In this pump, three rollers squeeze a soft tube and push crop spray along it. The housing is what they squeeze the tube against. Datum: pump axis, z = 0 on the mounting plate, y up.

- Behind: a motor's centring boss, 25 mm across, stands 1.5 mm out of the plate, with four M4 screws on a 35 mm circle, at 45° to the axes.
- Rollers: their outer edges run on a 38 mm radius. The roller head fills z 6 to 36.
- Tube: 15 mm outside, 10 mm bore, centred at z 21. Its two walls must be pressed together to 4 mm. Both ends leave upward, at about x ±32.5.
- Cover: flat, on 3.5 mm tapping screws at x ±47.5, y 38 and x ±33.6, y -33.6. Its tongues press the tube's ends down.
- Torque up to 2 N m; spray and washing.
- 4,000 a year.

Flow and tube life both hang on one gap. The rollers reach 38 mm and the squeezed tube needs 4 mm, so the track's radius is 42 mm.

A moulded track needs draft, which would make the gap uneven. I keep it to 0.5° and set the 42 mm at the tube's middle, z 21. Over a 22 mm length the radius then changes by only 0.2 mm. PA6-GF30 is stiff enough to hold the shape under the rollers.

The housing is a U: half round below, with straight sides up to y 50, where two slots let the tube out. The slots are open toward the cover, so a worn tube lifts out sideways and need not be threaded through.

The walls are 2.5 to 3.1 mm thick and the floor 3 mm. A 25.3 mm hole fits over the motor's boss and centres the track on the rollers. With a depth of 36.5 mm, the roller head stays 0.5 mm clear of the cover. Four bosses outside the track take the cover's screws.

The part in build123d (millimetres):

```python
"""Pump housing. The round track that the rollers squeeze the tube against"""

import math
from build123d import *

DRAFT = 1
CORE_DRAFT = 0.6
CLEAR = {3: 3.4, 3.5: 3.9, 4: 4.5, 4.8: 5.3, 5: 5.5, 6: 6.6}  # clearance holes
PILOT = {2.9: 2.3, 3.5: 2.8, 4.8: 3.8}  # holes for tapping screws
TRACK_R, PUMP_DEPTH, PUMP_TOP, PUMP_TUBE, PUMP_MID = 42, 36.5, 50, 15, 21
PUMP_SCREWS, PUMP_PCD = [(-47.5, 38), (47.5, 38), (-33.6, -33.6), (33.6, -33.6)], 35
CUT = Mode.SUBTRACT


def sin(angle):
    return math.sin(math.radians(angle))


def cos(angle):
    return math.cos(math.radians(angle))


def tan(angle):
    return math.tan(math.radians(angle))


def both(half):
    """A symmetric row of corners from its right half."""
    return [*half, *((-x, *rest) for x, *rest in half[::-1] if x)]


def outline(corners, r=0, inset=0):
    """A face through corners (x, y) or (x, y, radius), rounded by r and drawn in by inset."""
    if sum(a[0] * b[1] - a[1] * b[0] for a, b in zip(corners, corners[1:] + corners[:1])) < 0:
        corners = corners[::-1]
    points, turns = [Vector(*c[:2]) for c in corners], []
    for k, p in enumerate(points):
        a, b = (p - points[k - 1]).normalized(), (points[(k + 1) % len(points)] - p).normalized()
        half = math.atan2(a.cross(b).Z, a.dot(b)) / 2
        inward = Vector(0, 0, 1).cross(a + b).normalized()
        p += inward * inset / math.cos(half)
        radius = corners[k][2] if len(corners[k]) > 2 else r
        radius = radius and max(radius - inset * math.copysign(1, half), 1.5)
        run, bulge = radius * abs(math.tan(half)), math.copysign(radius / math.cos(half) - radius, half)
        turns.append((p - a * run, p + inward * bulge, p + b * run))
    edges = []
    for turn, following in zip(turns, turns[1:] + turns[:1]):
        if turn[0] != turn[2]:
            edges.append(Edge.make_three_point_arc(*turn))
        if turn[2] != following[0]:
            edges.append(Edge.make_line(turn[2], following[0]))
    return Face(Wire(edges))


def pad(face, z0, z1, draft=DRAFT, edge=0, bevel=0, mode=Mode.ADD):
    """Extrudes a face from z0 to z1, narrowing by the draft; the far edge is rounded or bevelled."""
    way = math.copysign(1, z1 - z0)
    solid = Solid.extrude(Pos(0, 0, z0) * face, (0, 0, z1 - z0))
    if draft:
        solid = solid.draft([f for f in solid.faces() if abs(f.normal_at().Z) < 0.5], Plane((0, 0, z0), z_dir=(0, 0, way)), draft)
    far = solid.faces().sort_by(Axis.Z)[-1 if way > 0 else 0].edges()
    add(solid.fillet(edge, far) if edge else solid.chamfer(bevel, None, far) if bevel else solid, mode=mode)


def across(face, plane, length, mode=Mode.ADD):
    """Extrudes a face evenly to both sides of a plane."""
    add(Solid.extrude(plane.offset(-length / 2) * face, plane.z_dir * length), mode=mode)


def turned(profile, mode=Mode.ADD):
    """Revolves corners (radius, z) about z."""
    add(Solid.revolve(Plane.XZ * outline(profile), 360, Axis.Z), mode=mode)


def post(d, z0, z1, draft=0, mode=Mode.ADD):
    """A round boss, d across at z0, narrowing toward z1 by the draft."""
    turned([(0, z0), (d / 2, z0), (d / 2 - abs(z1 - z0) * tan(draft), z1), (0, z1)], mode)


def bore(d, z0, z1, draft=0):
    post(d, z0, z1, draft, CUT)


def pump_motor_holes():
    return [(PUMP_PCD / 2 * cos(a), PUMP_PCD / 2 * sin(a)) for a in range(45, 360, 90)]


def pump_corners():
    r = TRACK_R + 3
    return both([(r, -r, r), (r, PUMP_TOP, 4)])


def pump_slots():
    return both([(TRACK_R - PUMP_TUBE / 2 - 2, PUMP_TOP - 1.5)])


with BuildPart() as housing:
    pad(outline(pump_corners()), 0, PUMP_DEPTH, 0.5)
    with Locations(PUMP_SCREWS):
        post(8, 0, PUMP_DEPTH, 0.5)
        bore(PILOT[3.5], PUMP_DEPTH, PUMP_DEPTH - 11, CORE_DRAFT)
        bore(4.4, 0, PUMP_DEPTH - 13, CORE_DRAFT)
    pad(outline(pump_corners(), 0, 2.85), PUMP_DEPTH, 3, 0.5, mode=CUT)
    with Locations(pump_slots()):  # slots for the tube's ends
        across(outline(both([(PUMP_TUBE / 2 - 0.2, PUMP_MID - PUMP_TUBE / 2, 7), (PUMP_TUBE / 2 + 0.3, PUMP_DEPTH + 1)])), Plane.XZ, 6, CUT)
    bore(25.3, 0, 3, DRAFT)
    with Locations(pump_motor_holes()):
        bore(CLEAR[4], 0, 3, DRAFT)

result = housing.part
```
